Both wings of a small glider are kept from sliding out by one pin, pushed in by hand from the front and pulled out again without tools; it must hold 50 N of outward pull on a wing. It passes 4.5 mm holes in two upright lugs, each 2.95 mm thick: from the first lug's front face as datum, the second begins 4.0 mm behind, and the lugs are 9.95 and 11.55 mm high, centred on the hole. The cockpit opening ends about 20 mm ahead of the first lug, so fingers need something to grip well forward of that. Yearly need: 2,000.

Two jobs are kept apart: a solid shank carries the wings, and thin arms only stop it from creeping out. The shank is 4.4 mm across, so 50 N shears it with 3 MPa, and its tapered end finds the holes.

The two arms run above and below the lugs. Their barbs stand 10.2 mm apart, which passes the first lug with 0.1 mm to spare on each side and catches behind the taller second one by almost 0.7 mm. At 1.6 mm thick and 11 mm long, the arms bend by about 1% strain, which PA6 stands time after time. The barbs' holding faces slope, so a firm pull releases them.

A 3 mm bar leads forward to a 14 mm ring, centred 50 mm ahead of the shoulder, where fingers reach it. The whole pin is one moulding, parted flat through the ring.

The part in CadQuery (millimetres):

```python
"""Locking pin. Along Z from its shoulder: a solid pin takes the wings' pull, and two arms snap over the second lug."""

import math
import cadquery as cq

ROOT_Y = 50
LUG_T = 4
LUG_DRAFT = 0.6
LUG_H = {1: 12.6, -1: 11}  # at the lugs' roots, before they taper toward the pin: -1 is the first lug, which the barbs pass, and 1 the second, which they catch behind
PIN_HOLE, PIN_GRIP, PIN_T, PIN_ARM, PIN_BARB = 4.5, 50, 3, 1.6, 0.8


def turned(profile):
    """A body turned about Z from its outline (radius, z)."""
    return cq.Workplane("XZ").polyline(profile).close().revolve(360, (0, 0), (0, 1))


LUG_LEAN = ROOT_Y * math.tan(math.radians(LUG_DRAFT))  # by which each face of a lug has drawn in at the pin

r, arm, past = PIN_HOLE / 2 - 0.05, round(LUG_H[1] / 2 - LUG_LEAN + 0.1, 1), round(2 * (LUG_T - LUG_LEAN) + 0.1, 1)
half = [(1.5, 5 - PIN_GRIP), (1.5, -11), (4, -7), (arm + PIN_ARM, -7), (arm + PIN_ARM, past + 3.5), (arm + 0.4, past + 3.5), (arm - PIN_BARB, past + 1), (arm - PIN_BARB, past + 0.6),
        (arm, past), (arm, -4), (3.8, -4), (3.8, 0)]
ring = (
    cq.Workplane("YZ", origin=(0, 0, -PIN_GRIP))
    .circle(7)
    .circle(4)  # a ring to pull it by
    .extrude(PIN_T / 2, both=True)
)
pin = (
    cq.Workplane("YZ")
    .polyline(half + [(-y, z) for y, z in half[::-1]])
    .close()
    .extrude(PIN_T / 2, both=True)
    .union(ring)
    .union(turned([(0, -3), (PIN_T / 2, -3), (r, -1), (r, past + 1), (r - 1, past + 5), (0, past + 5)]))
)

result = pin
```
